Closes the rear of a servo motor and holds its rear bearing, encoder and signal connector; 2,000 a year. Datum: the joint with the housing, positive to the rear.
1. Housing: 192 mm square with 22 mm corner cuts, bore 180 H7 and 9 deep, O-ring 177 x 2, M8 threads on a 215 mm circle at 45 degrees, and a 4 mm dowel at radius 97, 225 degrees.
2. Bearing 62 x 16, from -20 to -4 mm, free to slide, with a wave washer needing 2.5 mm behind it. Load 450 N across.
3. Shaft tail, 28 mm across, ends at +7.
4. The encoder, 58 mm across, hangs on an arm with M3 screws at (±38, 0), seated at +10.
5. A cover seats at +39, with M4 screws at (±62, ±62).
6. Signal connector on top at +20, 42 to the side: flange 26 square, M3 screws at ±10. Its 13 mm wide plug passes inside, and two sensor wires come from the winding. The winding's heads, at radius 59 to 80, end at -15; their star point and its leads reach -7.
7. M8 lifting lug at (-39, 87).
8. IP65.

The bearing lies in front of the joint and the encoder behind it, so the wall is folded. A hub dips 21 mm into the motor, and a cup of 54 mm radius opens to the rear. A gravity die of two halves makes this shape in A356, and turning finishes register and bearing seat on one axis.

The 62 mm seat runs on to a shoulder at -1.5, which leaves the washer its 2.5 mm. Two bosses in the cup are faced at +10 for the encoder's arm.

Casting draft slopes the top, so the connector gets a level milled seat, sunk 1.6 mm, for its face seal. A 15 mm hole under it passes the plug, and a 16 mm wide notch leads harness and sensor wires into the cup.

Hollows beside the corner screws save metal. The one under the connector stays solid, because its screws and hole need the material.

The part in CadQuery (millimetres):

```python
"""Rear shield.

z = 0 is the joint with the housing; z points to the rear and y up. Lengths named *_AT are measured
from the motor's flange face, 312 in front of the joint.
"""

from math import cos, radians, sin, sqrt, tan
import cadquery as cq

FRAME = 192
HALF = FRAME / 2
CORNER = 22
EDGE_R = 1.5
BREAK = 0.4  # on cut edges that a hand meets
REAR_AT = 312
COVER_AT = 351
REAR_L = COVER_AT - REAR_AT
LEAD_IN = 0.5
CAST_DRAFT = 2
REGISTER_D, REGISTER_L, REGISTER_PLAY = 180, 8.5, 0.03
O_RING_D = 177
GROOVE_W = 2.7
GROOVE_FROM = 2
ROOM_R = 85.5  # behind the winding heads, for the star point and wires
DOWEL_L = 12
DOWEL_R = 97
DOWEL_ANGLE = 225
DOWEL_HOLE = 4.3
CHAMBER_FROM, CHAMBER_WALL, CHAMBER_R, SCREW_RIB = 46, 4, 93, 19
PITCH = {3: 0.5, 4: 0.7, 5: 0.8, 8: 1.25, 12: 1.75}
CLEARANCE = {3: 3.4, 4: 4.5, 5: 5.5, 8: 9}
DRILL_POINT = 140
LUG_TAP = (8, 14.5, 17.5)
LID_TAP = (4, 9.5, 11.5)
SMALL_TAP = (3, 7, 8.5)
BOLT_CIRCLE, BOLT_HOLE = 215, 14
EAR_T = 10
RIB_H = 14
REAR_BEARING, REAR_BEARING_AT = (30, 62, 16), 292  # 6206
WAVE_ROOM = 2.5
WAVE_AT = REAR_BEARING_AT + REAR_BEARING[2]
REAR_DRAFT, REAR_WALL = 1, 5
CUP_R, CUP_FLOOR, REAR_HUB_R = 54, 4, 38
NOTCH_ANGLE, NOTCH_FROM, NOTCH_TO, NOTCH_W, NOTCH_DEPTH = 62, 48, 65, 16, 26
ARM_AT = 322
ARM_R = 38
COVER_SCREW = 62
CORE_DRAFT = 3
SIGNAL_AT, SIGNAL_SIDE = 332, 42  # M23 x 1 signal receptacle, angled
SIGNAL_FLANGE = 26
SIGNAL_SCREW = 10
SIGNAL_HOLE, SIGNAL_HOLE_DEPTH, SIGNAL_SINK = 15, 29, 1.6  # the encoder plug passes this hole
LUG_PIVOT = (-39, 87)


def slope(angle):
    return tan(radians(angle))


def polar(radius, angle):
    return radius * cos(radians(angle)), radius * sin(radians(angle))


def square(half):
    return [(half, half), (-half, half), (-half, -half), (half, -half)]


def turned(points, angle):
    c, s = polar(1, angle)
    return [(x * c - y * s, x * s + y * c, *r) for x, y, *r in points]


def octagon(across, corner, radius):
    a, b = across / 2, across / 2 - corner
    return [p for k in range(4) for p in turned([(a, b, radius), (b, a, radius)], 90 * k)]


def outline(points, plane="XY"):
    """A pending wire through the points, with the corners rounded that have a radius."""
    face = cq.Face.makeFromWires(cq.Wire.makePolygon([cq.Vector(p[0], p[1]) for p in points], close=True))
    for x, y, radius in (p for p in points if len(p) > 2):
        corner = min(face.Vertices(), key=lambda v: (v.Center() - cq.Vector(x, y)).Length)
        face = face.fillet2D(radius, [corner])
    work = cq.Workplane(plane)
    return work.add(face.outerWire().moved(cq.Location(work.plane))).toPending()


def drafted(points, height, angle, top_radius=0):
    """An upright prism whose sides lean in."""
    prism = outline(points).extrude(height, taper=angle)
    if top_radius:
        prism = prism.faces(">Z").edges().fillet(top_radius)
    return prism


def blind_hole(d, depth):
    """A drilled hole with its point, from z = 0 down."""
    points = [(0, 0), (d / 2, 0), (d / 2, -depth), (0, -depth - d / 2 / slope(DRILL_POINT / 2))]
    return cq.Workplane("XZ").polyline(points).close().revolve()


def tapped_hole(size, tapped, drilled):
    thread = cq.Workplane("XY").circle(size / 2).extrude(-tapped)
    return blind_hole(size - PITCH[size], drilled).union(thread)


def circles(shape, z, radius):
    """The round edges of one radius at one height."""
    return shape.edges("%CIRCLE").filter(
        lambda edge: abs(edge.Center().z - z) < 0.01 and abs(edge.radius() - radius) < 0.01
    )


def facing(origin, way):
    return cq.Location(cq.Plane(origin, normal=way))


def drill(part, hole, places):
    """Cut the same hole at each of the places."""
    for place in places:
        part = part.cut(hole.val().moved(place))
    return part


UP = (0, 1, 0)
FRONT = (0, 0, -1)
REAR = (0, 0, 1)
CORNER_SCREWS = [polar(BOLT_CIRCLE / 2, 45 + 90 * k) for k in range(4)]
DOWEL = polar(DOWEL_R, DOWEL_ANGLE)


def register(face, way):
    """The section of a shield's spigot, from its tip to its root, with the O-ring's groove."""
    r, groove_r = (REGISTER_D - REGISTER_PLAY) / 2, O_RING_D / 2
    steps = [(r - LEAD_IN, REGISTER_L), (r, REGISTER_L - LEAD_IN), (r, GROOVE_FROM + GROOVE_W),
             (groove_r, GROOVE_FROM + GROOVE_W), (groove_r, GROOVE_FROM), (r, GROOVE_FROM), (r, 0)]
    return [(radius, face + way * z) for radius, z in steps]


def chambers():
    """Eight hollows, one on each side of each corner screw."""
    wall, rib = HALF - CHAMBER_WALL, SCREW_RIB / sqrt(2)
    skew = FRAME - CORNER - CHAMBER_WALL * sqrt(2)
    low = sqrt(CHAMBER_R**2 / 2 - rib**2 / 4) - rib / 2
    one = [(sqrt(CHAMBER_R**2 - CHAMBER_FROM**2), CHAMBER_FROM, 3), (wall, CHAMBER_FROM, 3), (wall, skew - wall, 3),
           ((skew + rib) / 2, (skew - rib) / 2, 3), (low + rib, low, 3)]
    other = [(y, x, r) for x, y, r in reversed(one)]
    return [turned(points, 90 * k) for k in range(4) for points in (one, other)]


REAR_HUB_END, WAVE_SEAT, TAIL_HOLE_R = REAR_BEARING_AT - REAR_AT - 1, WAVE_AT + WAVE_ROOM - REAR_AT, 17
REAR_SEAT = [(REAR_BEARING[1] / 2 + LEAD_IN, REAR_HUB_END), (REAR_BEARING[1] / 2, REAR_HUB_END + LEAD_IN),
             (REAR_BEARING[1] / 2, WAVE_SEAT), (TAIL_HOLE_R, WAVE_SEAT), (TAIL_HOLE_R, CUP_FLOOR)]
ARM_SCREWS = [(ARM_R, 0), (-ARM_R, 0)]
ARM_BOSS_R = 5.5
SIGNAL_SEAT = (SIGNAL_SIDE, HALF - SIGNAL_SINK, SIGNAL_AT - REAR_AT)
SIGNAL_HOLES = [(SIGNAL_SIDE + x, SIGNAL_SEAT[1], SIGNAL_SEAT[2] + z) for x, z in square(SIGNAL_SCREW)]
SIGNAL_PAD, SIGNAL_PAD_R = SIGNAL_FLANGE + 3, 5.5
REAR_BACK, CUP_BASE, CUP_LEAN = REAR_L - REAR_WALL, CUP_FLOOR - REAR_WALL - 1, (REAR_L - CUP_FLOOR) * slope(CAST_DRAFT)
REAR_ROOM = [(ROOM_R, -REGISTER_L), (ROOM_R - (REAR_BACK + REGISTER_L) * slope(CAST_DRAFT), REAR_BACK, 4), (CUP_R + REAR_WALL, REAR_BACK, 4),
             (CUP_R + REAR_WALL - CUP_LEAN, CUP_BASE, 5), (REAR_HUB_R + 1, CUP_BASE, 3), (REAR_HUB_R, REAR_HUB_END)]
CUP = [(CUP_R - CUP_LEAN, CUP_FLOOR, 3), (CUP_R, REAR_L)]
ARM_SEAT = ARM_AT - REAR_AT


def rear_shield_body(wall):
    """The shield without its holes: wall is the section of register, room, hub and cup, from the joint face round to the back."""
    body = drafted(octagon(FRAME, CORNER, EDGE_R), REAR_L, REAR_DRAFT).faces("|Z").edges().chamfer(BREAK)
    for k, chamber in enumerate(chambers()):
        if k != 1:  # solid under the signal connector
            body = body.cut(drafted(chamber, REAR_BACK - 2, CAST_DRAFT, 1.5))
    body = body.cut(cq.Workplane("XY").circle(ROOM_R + 2).extrude(REAR_L))
    body = body.union(outline([*wall, (wall[0][0], REAR_L)], "XZ").revolve())
    ribs = (
        cq.Workplane("XY", origin=(0, 0, REAR_BACK + 1))
        .polarArray((CUP_R + ROOM_R) / 2 + 2, 45, 360, 4)
        .rect(ROOM_R - CUP_R + 2, 2 * REAR_WALL)
        .extrude(-RIB_H, taper=CORE_DRAFT)
    )
    body = body.union(ribs)
    height = ARM_SEAT - CUP_FLOOR + 1
    for x, y in ARM_SCREWS:  # bosses of the torque arm
        boss = cq.Solid.makeCone(
            ARM_BOSS_R, ARM_BOSS_R - height * slope(CORE_DRAFT), height, cq.Vector(x, y, CUP_FLOOR - 1)
        )
        body = body.union(cq.Workplane(obj=boss))
    return body


shield = rear_shield_body(register(0, -1)[::-1] + REAR_ROOM + REAR_SEAT + CUP)

# level seat of the signal connector
shield = shield.cut(
    cq.Workplane(cq.Plane(SIGNAL_SEAT, REAR, UP))
    .rect(SIGNAL_PAD, SIGNAL_PAD)
    .extrude(SIGNAL_SINK)
    .edges("|Y")
    .fillet(SIGNAL_PAD_R)
)

# way for the encoder cable
shield = shield.cut(
    cq.Workplane("XY", origin=(*polar((NOTCH_FROM + NOTCH_TO) / 2, NOTCH_ANGLE), REAR_L))
    .slot2D(NOTCH_TO - NOTCH_FROM + NOTCH_W, NOTCH_W, NOTCH_ANGLE)
    .extrude(-NOTCH_DEPTH)
)

shield = (
    shield.copyWorkplane(cq.Workplane("XY", origin=(0, 0, REAR_L)))
    .pushPoints(CORNER_SCREWS)
    .cboreHole(CLEARANCE[8], BOLT_HOLE, REAR_L - EAR_T)
)
shield = circles(shield, REAR_L, BOLT_HOLE / 2).chamfer(BREAK)

shield = drill(shield, tapped_hole(*LID_TAP), [facing((x, y, REAR_L), REAR) for x, y in square(COVER_SCREW)])
shield = drill(shield, tapped_hole(*LUG_TAP), [facing((*LUG_PIVOT, REAR_L), REAR)])
shield = drill(
    shield,
    tapped_hole(*SMALL_TAP),
    [facing((x, y, ARM_SEAT), REAR) for x, y in ARM_SCREWS] + [facing(at, UP) for at in SIGNAL_HOLES],
)
shield = drill(shield, blind_hole(SIGNAL_HOLE, SIGNAL_HOLE_DEPTH), [facing(SIGNAL_SEAT, UP)])
shield = drill(shield, blind_hole(DOWEL_HOLE, DOWEL_L / 2), [facing((*DOWEL, 0), FRONT)])

result = shield
```
